- Stops air from crossing the fixed barrier inside a vane actuator.
- Lies in a groove that runs right round the barrier, in a plane through the shaft axis. The groove is 3 wide, its floor 2.3 from the walls to be sealed, floor corners R1.
- Walls, measured from the shaft axis and the chamber's middle: bore at radius 28.5, end walls at ±21, corners R3 between them. At the middle the bore is 0.4 wider in radius, tapering out over 3 mm each way.
- On the inner side a polished hub of radius 13.5 turns past at up to 900°/s; its drag costs torque. For the last 2.2 before each end wall the hub is a rubber ring of the same radius, which presses on that wall and closes the corner under the seal.
- Up to 1.0 MPa, from alternate sides.
- Greased once, 5 to 60 °C.
- 20,000 a year.

Four walls meet at corners, and any joint there would leak, so the seal is one closed frame. Greased air at up to 60 °C suits nitrile.

The frame's opening matches the groove floor, 10.4 x 37.4, and it stretches only while it is rolled in. It stands 0.35 proud of every wall: 13% of its 2.65 height, kept light for the sake of the turning hub. At the middle of the bore side it bulges a further 0.4 to fill the widened mouth.

It is 2.1 wide in a 3 mm groove, so squeezed rubber has somewhere to go and air can get beside it to press it against the far wall. Chamfers of 0.75 narrow the crest to 0.6, which holds the contact to a thin line.

The mould parts on a side face, which keeps flash off the crest.

The part in FreeCAD (millimetres):

```python
"""Stopper seal. A rubber frame that presses on the bore, both end walls and the hub"""

import math

import FreeCAD as App
import Part
from FreeCAD import Vector

BORE_D, CHAMBER_Z, CHAMBER_R = 57, 21, 3
BORE_LEAD, BORE_LEAD_LENGTH = 0.4, 3  # the bore is wider at its middle, and the seal is crowned to fill it
HUB_D = 27
GROOVE_DEPTH = 2.3
GROOVE_R = 1
FRAME_W, FRAME_SQUEEZE, FRAME_CHAMFER = 2.1, 0.35, 0.75


def seal_crest(inner, outer, end):
    """The line of a seal along one end wall, the bore with its lead-ins, and the other end wall, in the YZ plane."""
    r = CHAMBER_R + end - CHAMBER_Z
    bend = r * (1 - math.sqrt(0.5))
    half = [
        (inner, end),
        (outer - r, end),
        (outer - bend, end - bend),
        (outer, end - r),
        (outer, BORE_LEAD_LENGTH),
    ]
    a, b, c, d, e = [Vector(0, y, z) for y, z in half]
    middle = Vector(0, outer + BORE_LEAD, 0)
    f, g, h, i, j = [Vector(0, y, -z) for y, z in reversed(half)]
    crest = [
        Part.LineSegment(a, b),
        Part.Arc(b, c, d),
        Part.LineSegment(d, e),
        Part.LineSegment(e, middle),
        Part.LineSegment(middle, f),
        Part.LineSegment(f, g),
        Part.Arc(g, h, i),
        Part.LineSegment(i, j),
    ]
    return Part.Wire([curve.toShape() for curve in crest])


def groove_floor():
    """The space within the floor of the seal groove, which runs all round the stopper."""
    width = (BORE_D - HUB_D) / 2 - 2 * GROOVE_DEPTH
    height = 2 * (CHAMBER_Z - GROOVE_DEPTH)
    corner = Vector(-FRAME_W, (BORE_D + HUB_D) / 4 - width / 2, -height / 2)
    block = Part.makeBox(2 * FRAME_W, width, height, corner)
    return block.makeFillet(GROOVE_R, [e for e in block.Edges if e.BoundBox.XLength > FRAME_W])


inner, end = HUB_D / 2 - FRAME_SQUEEZE, CHAMBER_Z + FRAME_SQUEEZE
crest = seal_crest(inner, BORE_D / 2 + FRAME_SQUEEZE, end)
hub_side = Part.makeLine(Vector(0, inner, -end), Vector(0, inner, end))
profile = Part.Face(Part.Wire(crest.Edges + [hub_side]))
profile.translate(Vector(-FRAME_W / 2, 0, 0))
frame = profile.extrude(Vector(FRAME_W, 0, 0))
frame = frame.makeChamfer(FRAME_CHAMFER, [e for e in frame.Edges if abs(e.CenterOfMass.x) > FRAME_W / 2 - 0.01])
frame = frame.cut(groove_floor())

result = frame
Part.show(result)
```
